- Backs the foam pad of a calf cuff and passes the leg's push to a stay behind it.
- Datum: the calf's middle line, with heights from the ankle axis.
- Pad: its outer surface has a flat back 30 wide, 60 behind the line, that runs into 45 mm radii at both sides. The foam is glued on. It has four openings, two at each side, from 16 to 42 off the middle at its outer surface and at heights 72 to 112 and 120 to 160.
- Stay: its front face is 63.5 behind the line, 24 wide over most of its height. It takes M4 studs at heights 66.5, 164 and 178, with 2 mm spacers round them in the gap. The upper two also hold the fork of the ankle's actuator, 26 high and centred at 171, on the stay's back.
- Shin strap: a 56 mm band passes between this piece and the stay at height 99, and needs 2 mm.
- Push: a calf spasm of 40 N m, at about 120 above the ankle, is 330 N against the calf. Through the actuator it also pushes the fork up with as much as 465 N, 30 behind the stay's back.
- The leg gets warm and sweats; low mass is wanted.
- Make 40 a year.

A rolled sheet follows the pad with no tooling. I take 5052, 1.5 mm thick, cut flat by laser and rolled at both wings, with the flat back left as it is. That puts its rear face at 61.5 mm, so 2 mm remain for the strap.

It stands from 57 to 186 mm, to spread the 330 N over a long piece of calf. The wings end 50 mm from the middle, which leaves the front to the foam and the strap. The upper corners slope in to 24 mm and every corner has a 6 mm radius, so none digs into the pad.

Three clinch studs fit in 4 mm reamed holes. The lowest sits just under the strap, the other two well above it. The fork tips on its upper edge, 20 mm above the lower of its two studs, and pulls that stud with about 465 × 30 / 20 = 700 N. That is 80 MPa in the M4 thread and 37 MPa of shear in the sheet round the hole, and both bear it. Four windows, 27 × 40 mm as seen from behind, save weight and lie over the foam's openings. The upper two let the leg breathe; the strap covers the lower two, so little air passes there. Between the windows a 32 mm band stays whole behind the calf, where the studs bring in the load.

The part in FreeCAD (millimetres):

```python
"""Calf shell. The cuff's pieces have their origin on the calf's middle line, level with the ankle axis."""

import math
import FreeCAD as App
import Part
from FreeCAD import Vector

SKIN = 1.5
M4 = 4
FORK_PITCH = 14
TOP_FORK_Z = 171
PAD_RADIUS = 60
PAD_FLAT = 30
PAD_CREST = 24
SHELL_Z, SHELL_ROUND = (57, 186), 6
SHELL_STUD_Z = (66.5, TOP_FORK_Z - FORK_PITCH / 2, TOP_FORK_Z + FORK_PITCH / 2)  # the lowest lies just under the shin strap; the upper two also hold the fork
SHELL_EDGE, SHELL_WINDOW_X, SHELL_WINDOW_Z = (50, 64, 158), (16, 43), ((72, 112), (120, 160))  # a wing's x, lower and upper corner, and its windows, seen from behind
SHELL = SKIN

half, corner, (low, high), (edge, heel, shoulder) = PAD_FLAT / 2, PAD_RADIUS - PAD_FLAT / 2, SHELL_Z, SHELL_EDGE


def outline(*corners):
    """The edges through corners (x, z) or (x, z, radius), in the plane of the pad's flat."""
    points = [Vector(c[0], PAD_RADIUS, c[1]) for c in corners]
    bends = []
    for i, (x, z, *radius) in enumerate(corners):
        here = points[i]
        if not radius:
            bends.append([here])
            continue
        back = (points[i - 1] - here).normalize()
        ahead = (points[(i + 1) % len(points)] - here).normalize()
        angle = back.getAngle(ahead) / 2
        reach = radius[0] / math.tan(angle)
        middle = (back + ahead).normalize() * (radius[0] / math.sin(angle) - radius[0])
        bends.append([here + back * reach, here + middle, here + ahead * reach])
    edges = []
    for i, bend in enumerate(bends):
        if len(bend) == 3:
            edges.append(Part.Arc(*bend).toShape())
        edges.append(Part.LineSegment(bend[-1], bends[(i + 1) % len(bends)][0]).toShape())
    return edges


def oblong(u0, u1, v0, v1, radius):
    return outline((u0, v0, radius), (u1, v0, radius), (u1, v1, radius), (u0, v1, radius))


def radial(edges):
    """A solid through the right wing. Its sides stand square to the wing and meet the wing's inner face where the outline, seen from behind, falls on it."""
    lean = math.radians(25)  # about the middle of the wing
    depths = (corner - 5, corner + SHELL + 0.5)  # flat ends on either side of the wing

    def cast(point, depth):
        angle = math.asin((point.x - half) / corner)
        reach = depth / math.cos(angle - lean)
        return Vector(half + reach * math.sin(angle), half + reach * math.cos(angle), point.z)

    ends, faces = ([], []), []
    for e in edges:
        first, last = e.ParameterRange
        a, b = e.valueAt(first), e.valueAt(last)
        straight = isinstance(e.Curve, (Part.Line, Part.LineSegment)) and min(abs(a.x - b.x), abs(a.z - b.z)) < 1e-6
        steps = 1 if straight else 24
        points = [e.valueAt(first + (last - first) * i / steps) for i in range(steps + 1)]
        inner, outer = [[cast(p, depth) for p in points] for depth in depths]
        if straight:
            pair = [Part.LineSegment(*line).toShape() for line in (inner, outer)]
            faces.append(Part.Face(Part.makePolygon([inner[0], inner[1], outer[1], outer[0], inner[0]])))
        else:
            pair = []
            for line in (inner, outer):
                curve = Part.BSplineCurve()
                curve.interpolate(line)
                pair.append(curve.toShape())
            faces.append(Part.makeRuledSurface(*pair))
        ends[0].append(pair[0])
        ends[1].append(pair[1])
    faces += [Part.Face(Part.Wire(end)) for end in ends]
    skin = Part.Compound(faces)
    skin.sewShape()
    solid = Part.makeSolid(skin.Shells[0])
    if solid.Volume < 0:
        solid.reverse()
    return solid


rim = [(half, low, SHELL_ROUND), (edge, heel, SHELL_ROUND), (edge, shoulder, SHELL_ROUND), (PAD_CREST, high, SHELL_ROUND)]
blank = outline((0, low), *rim, (0, high))
windows = [oblong(*SHELL_WINDOW_X, *z, SHELL_ROUND) for z in SHELL_WINDOW_Z]

# right half of the flat
flat = Part.Face(Part.Wire(blank)).extrude(Vector(0, SHELL, 0))
flat = flat.common(Part.makeBox(half, 10, high + 20, Vector(0, PAD_RADIUS - 5, 0)))

# right wing
axis = Vector(half, half, 0)
wing = Part.makeCylinder(corner + SHELL, high + 20, axis, Vector(0, 0, 1), 90)
wing = wing.cut(Part.makeCylinder(corner, high + 20, axis))
wing = wing.common(radial(blank))
for window in windows:
    wing = wing.cut(radial(window))

side = flat.fuse(wing)
shell = side.fuse(side.mirror(Vector(0, 0, 0), Vector(1, 0, 0))).removeSplitter()
for z in SHELL_STUD_Z:
    shell = shell.cut(Part.makeCylinder(M4 / 2, SHELL, Vector(0, PAD_RADIUS, z), Vector(0, 1, 0)))

result = shell
Part.show(result)
```
